- Sits on a stirrer motor's shaft and plugs into a steel jaw hub when the motor is lowered by hand, unseen and at any angle.
- Heights are from the floor of the jaw hub's slots, upward.
- Jaw hub: 15 mm across, six slots 3 mm wide, flanks straight up to 7.1 mm, then 60° points up to 11 mm.
- Motor shaft: 6 mm, its end at 14.5 mm, with a flat 0.5 mm deep along the last 12 mm.
- Room: a 20 mm bore up to 16 mm, then a 16 mm bore up to 32 mm.
- It runs at up to 1,400 rpm, without grease. The motor's peak torque is 0.2 N m.
- The motor unit comes off before the vessel is steamed, so this piece meets no steam, only warmth from the motor and from broth at up to 70 °C.
- One per product, 300 a year.

Dry running against steel jaws, away from steam, suits acetal, which slides without grease. At 300 a year the piece is turned from rod and its blade milled, so no mould is needed.

The blade is 2.6 mm thick, for 0.4 mm of play in the slots. It ends in a 60° chisel edge only 0.2 mm wide, which slips off the jaws' points instead of resting on them. The edge stops 0.5 mm above the slots' floor. With 11.5 mm of blade, the shoulder stays 1 mm above the points.

Peak torque twists the blade with about 200 / (0.3 x 15 x 2.6²) = 6.6 MPa, about a third of what warm acetal bears: at 70 °C it yields at about 35 MPa in tension, so at about 0.58 x 35 = 20 MPa in shear.

The round part is 15 mm across and turns with 0.5 mm to spare in the 16 mm bore. Its 6 mm hole is blind, so the motor shaft's end sets the height, with 2.5 mm of solid material left above the blade. An M3 set screw bears on the flat through 4.5 mm of thread.

CAD program (build123d, mm):

```python
"""Tongue. Its origin is on the shoulder, 12 mm above the floor of the jaw hub's slots; z points down, along the blade."""

from math import radians, tan
from build123d import *

LID_D = 160
SHAFT_D = 6
JAW_D = 15
JAW_POINT = 60
JAW_SLOPE = tan(radians(JAW_POINT / 2))
TONGUE_T = 2.6
TONGUE_L = 11.5
TONGUE_EDGE = 0.2
TONGUE_HUB_L = 13
TONGUE_FLOOR = 2.5
TONGUE, TONGUE_SCREW, TONGUE_SCREW_Z = [(JAW_D, -TONGUE_HUB_L, 0.4), (JAW_D, TONGUE_L)], (3, 0.5), -7.5
UP = (Align.CENTER, Align.CENTER, Align.MIN)
DOWN = (Align.CENTER, Align.CENTER, Align.MAX)
CUT = Mode.SUBTRACT


def radial(r, angle, z):
    """A place at radius r whose z axis points outward."""
    return Rot(0, 0, angle) * Pos(r, 0, z) * Rot(0, 90, 0)


def contour(points):
    """The (radius, z) corners of a turned outline, with its chamfers."""
    ends = [(points[0][0] + 1, points[0][1]), *points, (points[-1][0] + 1, points[-1][1])]
    out = []
    for before, (d, z, *edge), after in zip(ends, ends[1:], ends[2:]):
        for other in (before, after) if edge else [None]:
            if other is None:
                out.append((d / 2, z))
            elif other[1] == z:
                out.append((d / 2 + edge[0] * (-1 if other not in points or other[0] < d else 1), z))
            else:
                out.append((d / 2, z + edge[0] * (1 if other[1] > z else -1)))
    return out


def bore_contour(points):
    """The same for a bore, whose chamfers open outward."""
    return [(-r, z) for r, z in contour([(-d, *rest) for d, *rest in points])]


def section(outline, bore=None, grooves=()):
    """Half the section of a turned piece, in the XZ plane."""
    outside = contour(outline)
    inside = bore_contour(bore) if bore else [(0, outside[0][1]), (0, outside[-1][1])]
    with BuildSketch(Plane.XZ) as half:
        Polygon(*outside, *inside[::-1], align=None)
        for d, z0, z1 in grooves:
            with Locations((d / 2, z0)):
                Rectangle(LID_D, z1 - z0, align=Align.MIN, mode=CUT)
    return half.sketch


def rounded(points):
    """A face in the XZ plane through (r, z) or (r, z, radius) corners."""
    with BuildSketch(Plane.XZ) as face:
        Polygon(*[p[:2] for p in points], align=None)
        for r, z, radius in (p for p in points if len(p) == 3):
            fillet(face.vertices().sort_by_distance((r, z, 0))[0], radius)
    return face.sketch


side = [(TONGUE_T / 2, 0), (JAW_D, 0), (JAW_D, TONGUE_L), (TONGUE_EDGE / 2, TONGUE_L), (TONGUE_T / 2, TONGUE_L - (TONGUE_T - TONGUE_EDGE) / 2 / JAW_SLOPE)]
with BuildPart() as tongue:
    revolve(section(TONGUE), Axis.Z)
    for angle in (90, 270):
        extrude(Rot(0, 0, angle) * rounded(side), JAW_D, both=True, mode=CUT)
    with Locations((0, 0, -TONGUE_FLOOR)):
        Cylinder(SHAFT_D / 2, TONGUE_HUB_L, align=DOWN, mode=CUT)
    with Locations(radial(0, 0, TONGUE_SCREW_Z)):
        Cylinder(TONGUE_SCREW[0] / 2, JAW_D, align=UP, mode=CUT)

result = tongue.part
```
